We need a case for a drone's flight controller, 20 a year. It stands on a soft foam pad, 19 mm wide in x and 44 mm long in y; ribs around it leave x = -13 to 13 and y = -29.5 to 25. Datum: middle of the pad's top, z up.

The board is 36 x 28 x 1.6 mm and stands on its long edge along y. Its back is at x = -1.9 and its middle at z = 16.5. It has M2 holes on a 20 mm square, parts 1.4 mm high behind and sockets 4 mm high in front. A separate lid, 1.6 mm thick, closes the +x side and must end at x = 9.5.

A latched plug, 20 mm high, enters the board's +y end and is pulled by two fingers. A 2 mm lead enters at the other end, at z = 6.5. The only load is handling. Dry, up to 40 °C.

The upright board makes a narrow box: 19 mm with its lid, as wide as the pad. The case is a tub with 1.6 mm walls, open toward +x, so the board drops in flat against four bosses.

The bosses bring the board's back to x = -1.9. That gives them 6 mm above the inner wall, enough for an M2 insert 4 mm long and far more than the parts behind the board need.

The +y end has a notch 24 mm high for the plug, and a scallop of 9 mm radius cuts the closed side there, so that one finger reaches the plug; the lid must leave room for the other. A 4 mm notch at the other end passes the lead. Both notches are open toward the lid, so nothing has to be threaded. The roof is gabled, 33 mm at the eaves.

It is printed in PETG with the closed side on the bed, so bosses and walls stand upright.

The part in CadQuery (millimetres):

```python
"""Controller case."""

import math
import cadquery as cq

M3 = 3
M2 = 2
INSERT_R = {M3: 2, M2: 1.5}  # heat-set inserts and their holes
LEAD_IN = 0.4
HARNESS_SLOT = (24, 7)  # passes the harness plug
CASE_L, CASE_W = 44, 19
CASE_EAVES, CASE_RIDGE = 33, 41
CASE_WALL = 1.6
FC_T = 1.6
FC_BOSS_H = 7.6
FC_X = FC_BOSS_H - CASE_W / 2
FC_Z = 16.5
FC_HOLES = [(sy * 10, FC_Z + sz * 10) for sy in (-1, 1) for sz in (-1, 1)]  # standard 20 mm square, M2
SCALLOP_Y, SCALLOP_R = 24, 9  # finger room beside the harness plug, through the closed side
LEAD_D = 2


def case_outline(inset):
    """The gabled side of the flight controller's case, on y and z."""
    half, rise = CASE_L / 2 - inset, (CASE_RIDGE - CASE_EAVES) / (CASE_L / 2)
    ridge = CASE_RIDGE - inset * math.hypot(1, rise)
    eaves = ridge - half * rise
    points = [(-half, inset), (half, inset), (half, eaves), (0, ridge), (-half, eaves), (-half, inset)]
    return cq.Sketch().polygon(points).vertices(">Y").fillet(CASE_L / 3 - inset)


back, rim = -CASE_W / 2, CASE_W / 2 - CASE_WALL
case = cq.Workplane("YZ", origin=(back, 0, 0)).placeSketch(case_outline(0)).extrude(rim - back)
case = case.cut(
    cq.Workplane("YZ", origin=(back + CASE_WALL, 0, 0)).placeSketch(case_outline(CASE_WALL)).extrude(CASE_W)
)

# bosses under the board
case = case.union(
    cq.Workplane("YZ", origin=(back, 0, 0)).pushPoints(FC_HOLES).circle(2 * INSERT_R[M2]).extrude(FC_BOSS_H)
)
case = (
    case.copyWorkplane(cq.Workplane("YZ", origin=(FC_X, 0, 0)))
    .pushPoints(FC_HOLES)
    .cskHole(2 * INSERT_R[M2], 2 * (INSERT_R[M2] + LEAD_IN), 90, depth=FC_BOSS_H - CASE_WALL)
)

# notches for the harness plug and the receiver's lead
case = case.cut(
    cq.Workplane("YZ", origin=(FC_X + FC_T, 0, 0))
    .moveTo(CASE_L / 2, FC_Z)
    .rect(3 * CASE_WALL, HARNESS_SLOT[0])
    .moveTo(-CASE_L / 2, FC_HOLES[0][1])
    .rect(3 * CASE_WALL, 2 * LEAD_D)
    .extrude(CASE_W)
)
case = case.cut(
    cq.Workplane("YZ").moveTo(SCALLOP_Y, FC_Z).circle(SCALLOP_R).extrude(CASE_W, both=True)
)

result = case
```
